Needed: the joint between a 4.5 g video camera and its seat on a small indoor quadcopter.
- Above is the camera case, moulded in ABS, with a flat underside 21 mm wide and 9 mm deep. Two slots 1.2 mm wide cut through it, 1.1 mm in from each side, from 3.9 mm behind the front face to the rear edge.
- Below is an ABS seat, tilted 10 degrees, 21.3 mm wide between two cheeks and 7.9 mm deep.
- The gap between them may be up to 1 mm.
- In a 1 m fall that stops within 5 mm, the camera pulls with about 9 N, acting 10 mm above its underside, in any direction.
- Motor vibration should reach the picture as little as possible.
- No tools or curing time on the assembly line, and nothing showing at the edges.
- Dry rooms only. 30,000 pieces a year.

Screws would need bosses in a very small case, and liquid glue needs time to cure. Double-sided foam tape sticks at once, and its soft core takes up small errors in both faces and some vibration. It is cut on a steel-rule die, which suits a flat shape.

The pad is 20 x 7.5 mm, nearly the whole seat, and 0.5 mm thick. The slots in the case leave it about 138 mm² to stick to, and a straight pull of 9 N on that is only 0.065 MPa. Tipping is harder: 9 N at about 10 mm gives some 90 N mm, and over a depth of 7.5 mm that is 0.5 MPa at the front or rear edge. That is why the pad uses almost all the depth there is, and why tearing off is the thing to test. The corners have 0.5 mm radii, so they don't lift as easily as sharp ones.

The model, in build123d:

```python
"""Adhesive pad."""

from build123d import *

PAD_T, PAD_W, PAD_Y, PAD_R = 0.5, 20, (1.2, 8.7), 0.5

with BuildPart() as part:
    with BuildSketch():
        RectangleRounded(PAD_W, PAD_Y[1] - PAD_Y[0], PAD_R)
    extrude(amount=PAD_T)

result = part.part
```
